- Carries a vibrating parts feeder on four rubber buffers, so that its shaking stays out of the machine's frame.
- Datum: midway between the two front buffers; x to the side, y to the rear.
- Buffers: 20 mm across, M6 threads 9 mm deep in their tops, at x = ±112, y = 0 and 246.
- Feeder: 7.5 kg, body 204 mm wide from y = -20 to 260. Its 4 mm lugs have holes for M5 at x = ±112, y = 79 and 203, and reach out to x = ±123.
- Room: frame plates at x = ±135 on both sides, a second vibrator from y = 278. Nothing may touch while it shakes.
- All screws are reached from above only.
- Make 120 a year.

A flat plate does this job: 246 x 287 mm, laser-cut from 5052 and anodised. It supports the feeder's lugs to their edges, and stays 12 mm clear of the frame at each side and 15 mm clear of the vibrator behind.

All fixings must work from above. The buffers get 6.6 mm through holes, whose screw heads pass the feeder's body by 5 mm. The feeder's own holes are tapped M5 right through the plate, so no nut is needed underneath.

The threads set the thickness. At 8 mm an M5 has 1.6 diameters of engagement, enough for aluminium that is shaken, and an M5 x 12 through the 4 mm lug fills it exactly. An M6 x 16 enters the buffer by 8 of its 9 mm. The plate also adds about 1.5 kg to the sprung mass, which steadies the feeder. The corners are rounded to 8 mm.

The model, in FreeCAD:

```python
"""Feeder plate. The origin lies on its underside, 38 mm behind the brief's datum: the front buffers are at y = -38 here."""

import FreeCAD as App
import Part
from FreeCAD import Vector

SIDES = (-1, 1)
CLEARANCE = {2: 2.4, 3: 3.4, 4: 4.5, 5: 5.5, 6: 6.6, 8: 9}


def drill(part, table, depth):
    """Cuts a table of holes into the part."""
    tools = [Part.makeCylinder(d / 2, depth, Vector(x, y, 0)) for d, spots in table.values() for x, y in spots]
    return part.cut(tools)


def both(x, ys):
    return [(side * x, y) for y in ys for side in SIDES]


def slab(x0, x1, y0, y1, r, z0, z1):
    """A block with rounded upright edges."""
    box = Part.makeBox(x1 - x0, y1 - y0, z1 - z0, Vector(x0, y0, z0))
    upright = [e for e in box.Edges if e.BoundBox.XLength < 1e-3 and e.BoundBox.YLength < 1e-3]
    return box.makeFillet(r, upright)


BOX_D = 450
BOX_BACK = BOX_D / 2
BUFFERS = both(112, (-38, 208))
PLATE_T = 8
FEEDER_BOLTS = both(112, (41, 165))
# Diameter and spots; the tapped M5 holes have their nominal diameter
FEEDER_PLATE_HOLES = {"buffers": (CLEARANCE[6], BUFFERS), "feeder": (5, FEEDER_BOLTS)}

plate = slab(-123, 123, -62, BOX_BACK, 8, 0, PLATE_T)
plate = drill(plate, FEEDER_PLATE_HOLES, PLATE_T)

result = plate
Part.show(result)
```
